This shaft lies on the pitch axis of a robot's wrist. It brings the drive in from a side belt to a mitre gear at the centre, which turns the tool. Positions are from the wrist centre, where the two gear axes cross.

Requirements:
- Carry a mitre gear, bore 8, from 8.2 to 21, and keep it from moving toward the centre.
- Run in two bearings 8 × 16 × 5, at 21 to 26 and 41 to 46. Their outer rings are already tight in a sleeve, and the shaft is pushed through with its gear on.
- Carry a belt pulley, bore 8, from 46 to 55.6, with the belt's middle at 52.
- Drive both by 2 × 2 × 8 keys on one side. An M3 set screw in each hub, at 16 and 52, bears on its key.
- Stay at least 5 mm from the centre, within 6 mm radius there, to clear the other gear. A cover lies at 58.5.
- Transmit 0.38 N m at peak, at up to 5,400 rpm.
- 150 a year.

Because the shaft goes in through bearings that are already fixed, everything beyond the gear has to be one sliding diameter. It is 7.99 mm from 8.2 to 56.5, with a small cone at the tip to find the bearings. This fit alone does not hold the inner rings: the belt's pull stands still while the shaft turns, so with 0.01 mm of play they would creep round and wear it. So I have both rings set on the shaft with bearing retaining compound, which fills that play. The first ring would wipe off a film meant for the second, so the second gets its film in its bore, from outside. The first gets it from the shaft, close to the gear, when the shaft is 6 mm short of home. The shaft is turned as it goes in, and what comes out is wiped off, clear of the balls and the outer keyway. Pressing the shaft out again would load the balls, so both bearings are then renewed.

At the centre there is room only for a thin head. Mine is 10 mm across and 1.5 mm thick, ends 6.7 mm from the centre and holds the gear against the first bearing. The pulley bears on the second bearing from outside and is held on the shaft by its set screw, so the pair keeps the shaft in place without a circlip groove.

The torque is small. On a 4 mm radius it puts 95 N on a key, or 20 MPa on its 6 × 0.8 mm flank. Plain C45 will do. The shaft is turned from bar on a tailstock up to the head, and two keyways 1.2 mm deep are milled in line. The tip stays 1.5 mm clear of the cover.

CAD program (CadQuery, mm):

```python
"""Cross shaft."""

import cadquery as cq

SLIP_JOURNAL = 7.99  # slides through both bearings; their inner rings are set on it with retaining compound
MITRE_FRONT = 8.2
MITRE_SCREW = 16
KEY, KEY_LENGTH, KEY_PROUD = 2, 8, 0.4  # DIN 6885; a key stands this share of its width out of the shaft
GEARBOX_MIDDLE = -3
BELT_SIDE = 55


def keyway(shaft, level):
    """The seat of a key on the +x side of a shaft along z."""
    return (
        cq.Workplane("YZ", origin=(shaft / 2 - KEY * (1 - KEY_PROUD), 0, level))
        .slot2D(KEY_LENGTH, KEY, 90)
        .extrude(KEY)
    )


LEFT_BELT = GEARBOX_MIDDLE + BELT_SIDE
CROSS_SHAFT_OUTSIDE = [(5, MITRE_FRONT - 1.5), (5, MITRE_FRONT), (SLIP_JOURNAL / 2, MITRE_FRONT), (SLIP_JOURNAL / 2, LEFT_BELT + 4.5), (3.5, LEFT_BELT + 5)]
CROSS_SHAFT_KEYWAYS = [keyway(8, z) for z in (MITRE_SCREW, LEFT_BELT - 1)]

shaft = (
    cq.Workplane("XZ")
    .polyline([(0, CROSS_SHAFT_OUTSIDE[0][1]), *CROSS_SHAFT_OUTSIDE, (0, CROSS_SHAFT_OUTSIDE[-1][1])])
    .close()
    .revolve(360, (0, 0, 0), (0, 1, 0))
)
for key_seat in CROSS_SHAFT_KEYWAYS:
    shaft = shaft.cut(key_seat)

result = shaft
```
